Eight M4 bolts hold a layered acoustic wall together. At each bolt, this part keeps the two metal skins apart, so that the clamp does not rest on soft layers. Distances are from the inner skin's outer face, outward.

- Inner skin: from −1 to 0 mm, with an 8 mm hole that must locate the part.
- Behind it, another spacer bears on the skin's hollow face, its end at −1.1 mm. It has a recess 8 mm across and 2.2 mm deep, open towards this part.
- Inner felt from 0 to 3 mm, with a 13 mm hole, and a foil on it with a 14 mm hole. Touch neither.
- Outer felt from 11 to 14 mm, with an 8 mm hole and a foil on its inner face. Hold both lightly against the outer skin.
- Outer skin's inner face: 14 mm, slightly hollow.
- Clamp: up to 1.5 kN.
- Assembled by hand; 24,000 a year.

Felt creeps, so the bolt's force needs a solid path from skin to skin. At 24,000 a year I have the part cold headed in 5052 aluminium, with 0.3 mm rounded edges and no undercuts. The bore is 4.3 mm.

It is a 12 mm collar between two 7.8 mm sleeves, each 2.7 mm long. One sleeve passes through the inner skin and reaches 1.6 mm into the next spacer's recess, with 0.6 mm to spare. The other goes through the outer felt to the outer skin. Because the felt is 3 mm thick, the collar presses it by 0.3 mm and holds the foil too. With both ends alike, it cannot go in the wrong way round.

The collar is 11.26 mm long. Collar and sleeve together make 13.96 mm; the missing 0.04 mm allows for the hollow face.

Both inside corners, between collar and sleeves, have a radius of 0.1 mm at most; only the outside edges have 0.3 mm. The sleeve has just 0.1 mm of room on each side in the skin's hole. With 0.3 mm in the corners, the hole's rim would meet the rounding and hold the collar about 0.08 mm off, twice what the hollow face allows. At 0.1 mm the rounding ends at the rim, and the collar seats on the inner skin.

The sleeve's end, less its rounding, has 26 mm² of metal: 1,500/26 = 58 MPa, well within the alloy.

CAD program (FreeCAD, mm):

```python
"""Gap spacer. Z points outward from the inner sleeve's end, which lies at -2.7 mm in the brief."""

import FreeCAD as App
import Part
from FreeCAD import Vector

SKIN_T = 1
FELT_T = 3
AIR_GAP = 8
WALL_T = 2 * (SKIN_T + FELT_T) + AIR_GAP
M4_CLOSE = 4.3
SLEEVE_D, COLLAR_D, SPACER_EDGE = 7.8, 12, 0.3
SPACER_CORNER = 0.1  # at most: the sleeve's room on each side in the inner skin's hole
SAG = 0.04
SLEEVE_L = 0.9 * FELT_T  # the collar dents the outer foil and squeezes its felt by a tenth
COLLAR_L = WALL_T - 2 * SKIN_T - 2 * SLEEVE_L - SAG + SLEEVE_L

COLLAR_TOP = SLEEVE_L + COLLAR_L
LENGTH = COLLAR_TOP + SLEEVE_L


def rims(shape, diameter, heights):
    """Circular edges of the given diameter at the given heights."""
    return [
        e
        for e in shape.Edges
        if isinstance(e.Curve, Part.Circle)
        and abs(e.Curve.Radius - diameter / 2) < 1e-5
        and any(abs(e.Curve.Center.z - z) < 1e-5 for z in heights)
    ]


sleeve = Part.makeCylinder(SLEEVE_D / 2, LENGTH)
collar = Part.makeCylinder(COLLAR_D / 2, COLLAR_L, Vector(0, 0, SLEEVE_L))
sleeve = sleeve.fuse(collar).removeSplitter()

# inside corners
sleeve = sleeve.makeFillet(SPACER_CORNER, rims(sleeve, SLEEVE_D, (SLEEVE_L, COLLAR_TOP)))
# the sleeves' ends
sleeve = sleeve.makeFillet(SPACER_EDGE, rims(sleeve, SLEEVE_D, (0, LENGTH)))
# the collar's outside edges
sleeve = sleeve.makeFillet(SPACER_EDGE, rims(sleeve, COLLAR_D, (SLEEVE_L, COLLAR_TOP)))

sleeve = sleeve.cut(Part.makeCylinder(M4_CLOSE / 2, LENGTH + 2, Vector(0, 0, -1)))

result = sleeve
Part.show(result)
```
